Six AA cells (14.5 x 50.5 mm at most) lie side by side in alternating directions in this open holder, which sits on a robot's deck and lets pupils lift the cells out by hand. Taking the middle of its underside as datum, with x along the cells, the deck has 4.1 mm rivet holes at (0, ±14.5) mm, for rivets with domed heads 7.6 mm wide and 2 mm high, and domed screw heads (ISO 7380 M4) 7.6 mm wide and 2.2 mm high at (-16, ±48) mm; seven contacts are held by 3 mm rivet tails on the cells' axes, five of them have a key 4.6 mm high and 0.3 mm thick midway between two cells, 1 mm above the axes at the +x end and 1 mm below them at the other, and a twin lead of 1.3 mm wires leaves at one end of the cells. Each cell's spring presses with 5 N, and 10,000 holders are needed yearly.

So many seats and holes in thin walls call for a moulding, here in ABS with 1.3 mm walls and 0.5 degree draft. The box is 58 x 89.8 x 16 mm at its base. Two cradles across the floor carry the cells at 14.5 mm pitch, with their axes 9.2 mm up.

The deck's rivets fall between cells, where their heads have room. The screw heads reach 0.7 mm under the sides, so the lower edges there are bevelled by 1.4 mm.

The end walls have seven 3.1 mm rivet holes, five 1.4 x 5 mm windows for the keys and one slot for the lead; a slide on each side forms them. Notches in the cradles pinch the lead and take its pull.

Six springs push each end wall with 30 N, 7.9 mm above the floor: 237 N mm over 24.5 mm³ is about 10 MPa. That load is constant, so creep is to be tested.

Without polarity marks, only the springs would show a pupil which way each cell goes, and a cell put in backwards is charged by the other five and can leak or burst. So a plus and a minus, 5 mm across and raised by 0.4 mm, stand on the floor under the ends of each cell, with the minus at its spring. The cells lie 0.75 mm above the floor and clear the marks by 0.35 mm. The marks guide the pupil, but don't keep a reversed cell out.

The part in build123d (millimetres):

```python
"""Battery holder."""

import math
from build123d import *

NEAR, FAR = -1, 1
FRONT, REAR = -1, 1
SIDES = (NEAR, FAR)
DRAFT = 0.5
RIVET_HOLE = 4.1
CELLS = 6
CELL_D = 14.3
CELL_PITCH = 14.5
CELL_Z = 9.2
HOLDER_L, HOLDER_W, HOLDER_H, HOLDER_WALL, HOLDER_R = 58, 89.8, 16, 1.3, 2
CRADLE_X, CRADLE_T, CRADLE_H, HOLDER_FLOOR_R = 14, 1, 4, 0.4
WINDOW_W, WINDOW_H, WINDOW_OFFSET = 1.4, 5, 1
LEAD_Y, LEAD_W, LEAD_H = -2 * CELL_PITCH, 3.6, 2  # the lead lies between the two nearest cells
LEAD_Z, LEAD_GRIP = 2.5, 2.5  # a notch in each cradle pinches the twin lead and takes its pull
EYELET_HOLE = 3.1
MARK_X, MARK_L, MARK_W, MARK_H = 21, 5, 1, 0.4  # polarity marks on the floor; the cells pass 0.35 above them
CELL_Y = [((CELLS - 1) / 2 - k) * CELL_PITCH for k in range(CELLS)]
SPRING_WALL = [(-1) ** k for k in range(CELLS)]  # the wall at each cell's minus end
WALL_X = HOLDER_L / 2 - HOLDER_WALL + CELL_Z * math.tan(math.radians(DRAFT))  # inner face, level with the cells' axes
EYELETS = [(-wall, y) for wall, y in zip(SPRING_WALL, CELL_Y)] + [(SPRING_WALL[-1], CELL_Y[-1])]
HOLDER_RIVETS = [(0, s * CELL_PITCH) for s in SIDES]
PLUS_MARKS, MINUS_MARKS = ([(end * wall * MARK_X, y) for wall, y in zip(SPRING_WALL, CELL_Y)] for end in (-1, 1))


def holder_skin():
    with BuildPart() as skin:
        with BuildSketch():
            RectangleRounded(HOLDER_L, HOLDER_W, HOLDER_R)
        extrude(amount=HOLDER_H, taper=-DRAFT)
        with Locations([(0, s * HOLDER_W / 2, 0) for s in SIDES]):  # bevels pass over the deck screws' heads
            Box(2 * HOLDER_L, 2, 2, rotation=(45, 0, 0), mode=Mode.SUBTRACT)
    return skin.part


def holder_room():
    """The inside of the holder, less its two cradles."""
    with BuildPart() as cradles:
        with BuildSketch(Plane.XZ) as section:
            with Locations([(s * CRADLE_X, HOLDER_WALL) for s in SIDES]):
                Trapezoid(CRADLE_T, CRADLE_H, 90 - DRAFT, align=(Align.CENTER, Align.MIN))
                Rectangle(4 * CRADLE_T, HOLDER_WALL, align=(Align.CENTER, Align.MAX))
            fillet([v for v in section.vertices() if abs(v.Y - HOLDER_WALL) < 0.01 and abs(abs(v.X) - CRADLE_X) < CRADLE_T], HOLDER_FLOOR_R)
        extrude(amount=HOLDER_W / 2, both=True)
        with BuildSketch(Plane.YZ):
            with Locations([(y, CELL_Z + (CELL_PITCH - CELL_D) / 2) for y in CELL_Y]):
                Circle(CELL_PITCH / 2)
            with Locations((LEAD_Y, CELL_Z)):
                Trapezoid(LEAD_GRIP + 2 * (2 * CELL_Z - LEAD_Z) * math.tan(math.radians(3)), 2 * CELL_Z, 87, rotation=180)
        extrude(amount=HOLDER_L, both=True, mode=Mode.SUBTRACT)
    with BuildPart() as room:
        with BuildSketch(Plane.XY.offset(HOLDER_WALL)):
            RectangleRounded(HOLDER_L - 2 * HOLDER_WALL, HOLDER_W - 2 * HOLDER_WALL, HOLDER_R - HOLDER_WALL)
        extrude(amount=HOLDER_H - HOLDER_WALL, taper=-DRAFT)
        fillet(room.faces().sort_by(Axis.Z)[0].edges(), HOLDER_FLOOR_R)
        with Locations([(0, s * (HOLDER_W / 2 - HOLDER_WALL), HOLDER_WALL) for s in SIDES]):
            Box(2 * HOLDER_L, 1, 1, rotation=(45, 0, 0), mode=Mode.SUBTRACT)
        add(cradles.part, mode=Mode.SUBTRACT)
    return room.part


def holder_openings(wall):
    """Rivet holes, windows for the contacts' keys and the way out for the lead, in one end wall (y, z)."""
    with BuildSketch() as openings:
        with Locations([(y, CELL_Z) for w, y in EYELETS if w == wall]):
            Circle(EYELET_HOLE / 2)
        with Locations([(y - CELL_PITCH / 2, CELL_Z + wall * WINDOW_OFFSET) for w, y in zip(SPRING_WALL[:-1], CELL_Y) if w == wall]):
            RectangleRounded(WINDOW_W, WINDOW_H, 0.4)
        if wall == REAR:
            with Locations((LEAD_Y, LEAD_Z)):
                SlotOverall(LEAD_W, LEAD_H)
    return Plane.YZ.offset(wall * (WALL_X - 1)) * openings.sketch


with BuildPart() as holder:
    add(holder_skin())
    add(holder_room(), mode=Mode.SUBTRACT)
    for wall in (FRONT, REAR):
        extrude(holder_openings(wall), amount=4, dir=(wall, 0, 0), mode=Mode.SUBTRACT)
    with Locations(HOLDER_RIVETS):
        Hole(RIVET_HOLE / 2)
    for length, width, places in ((MARK_W, MARK_L, PLUS_MARKS + MINUS_MARKS), (MARK_L, MARK_W, PLUS_MARKS)):  # a second bar makes the plus
        with BuildSketch(Plane.XY.offset(HOLDER_WALL)):
            with Locations(places):
                Rectangle(length, width)
        extrude(amount=MARK_H, taper=DRAFT)

result = holder.part
```
